- Heart of a switch's snap action. A driver winds it up against two sprung rollers; past a crest they throw it on, and it takes the contact rotor along.
- It turns freely on an 8 mm pin, 125° in all, with the crest near 75°.
- Rollers: 8 mm in diameter, 6 mm wide, opposite each other. Their centres rest 13.5 mm from the axis and must be lifted by about 4.3 mm. Each presses with 200 N at rest and 345 N at the crest.
- Driver on one side, rotor on the other, their faces 7.7 mm apart. Each has two opposite gaps from 6 to 11 mm radius, at least 4.2 mm deep.
- The gaps are 86° wide in the driver, where 45° of free play is wanted, and 99° in the rotor, where 57° is wanted.
- Seen from the driver, the cam winds up and snaps on clockwise to close the switch, and anticlockwise over the same crest to open it. At rest with the switch open, measured anticlockwise from the rollers' line, the driver's gaps run from 12.5 to 98.5° and the rotor's from 0 to 99°, each with its opposite.
- Up to 25 N·m passes if the contacts stick.
- Room: 15 mm radius. Greased; 30,000 a year.

Lobes and coupling all follow one axis, so the cam can be pressed from steel powder and sintered, with no milling.

Two identical lobes face the opposed rollers, so the side forces cancel. They reach 13.9 mm before rounding, inside the 15 mm room. At the crest 345 N bears on 6 mm of a 1.2 mm radius. That is about 1,500 MPa of contact pressure, so the part is hardened and oiled.

The body is 7 mm thick in the 7.7 mm space. Two opposite dogs stand 4 mm out of each face, from 6.3 to 10.5 mm radius. They are 40° wide: in the driver's 86° gap and the rotor's 99° gap this leaves the play asked, with 1 and 2° spare.

At 25 N·m each dog takes about 1,490 N at 8.4 mm. Over its 24.6 mm² root that is 60 MPa in shear. The bore is 8.2 mm, free on the pin.

The part in CadQuery (millimetres):

```python
"""Index cam, drawn at rest with the switch open. The driver lies toward +Z, the rotor toward -Z."""

import math

import cadquery as cq

TILT = -12  # lean of the rollers' line from the Y axis
CAM = ((-16, 8.7, 10), (57, 12, 16.5), (75, 13.9, 15.5), (98, 13, 7.5), (116, 9.7, 30))  # angle, reach, next arc's radius; steep while the contacts slide
CAM_T = 7
CAM_TIP = 1.2
DOG_AT = 156
DOG_ANGLE = 40
DOG_IN = 6.3
DOG_OUT = 10.5
DOG_L = 4
DOG_R = 0.5
PIVOT_D = 8


def polar(radius, angle):
    """The point at a radius and an angle in degrees."""
    return radius * math.cos(math.radians(angle)), radius * math.sin(math.radians(angle))


def sectors(inner, outer, width, middle, height):
    """Two opposite sectors of a ring, centred on z = 0."""
    pair = cq.Workplane("XY").workplane(offset=-height / 2)
    for turn in (0, 180):
        centre = middle + turn
        low, high = centre - width / 2, centre + width / 2
        pair = (
            pair.moveTo(*polar(inner, low))
            .lineTo(*polar(outer, low))
            .threePointArc(polar(outer, centre), polar(outer, high))
            .lineTo(*polar(inner, high))
            .threePointArc(polar(inner, centre), polar(inner, low))
            .close()
        )
    return pair.extrude(height)


corners = [polar(reach, 90 + TILT + angle + turn) for turn in (0, 180) for angle, reach, _ in CAM]
outline = cq.Workplane("XY").moveTo(*corners[0])
for end, (*_, radius) in zip(corners[1:] + corners[:1], 2 * CAM):
    outline = outline.radiusArc(end, -radius)
lobes = cq.Sketch().face(outline.close().val()).vertices().fillet(CAM_TIP).reset()

cam = cq.Workplane("XY").workplane(offset=-CAM_T / 2).placeSketch(lobes).extrude(CAM_T)
cam = cam.union(sectors(DOG_IN, DOG_OUT, DOG_ANGLE, DOG_AT, CAM_T + 2 * DOG_L))

# the roots of the dogs, on both sides of the cam
roots = [
    edge
    for face in cam.faces("|Z").vals()
    if abs(abs(face.Center().z) - CAM_T / 2) < 0.01
    for wire in face.innerWires()
    for edge in wire.Edges()
]
cam = cam.newObject(roots).fillet(DOG_R)
cam = cam.cut(cq.Workplane("XY").workplane(offset=-CAM_T).circle(PIVOT_D / 2 + 0.1).extrude(2 * CAM_T))

result = cam
```
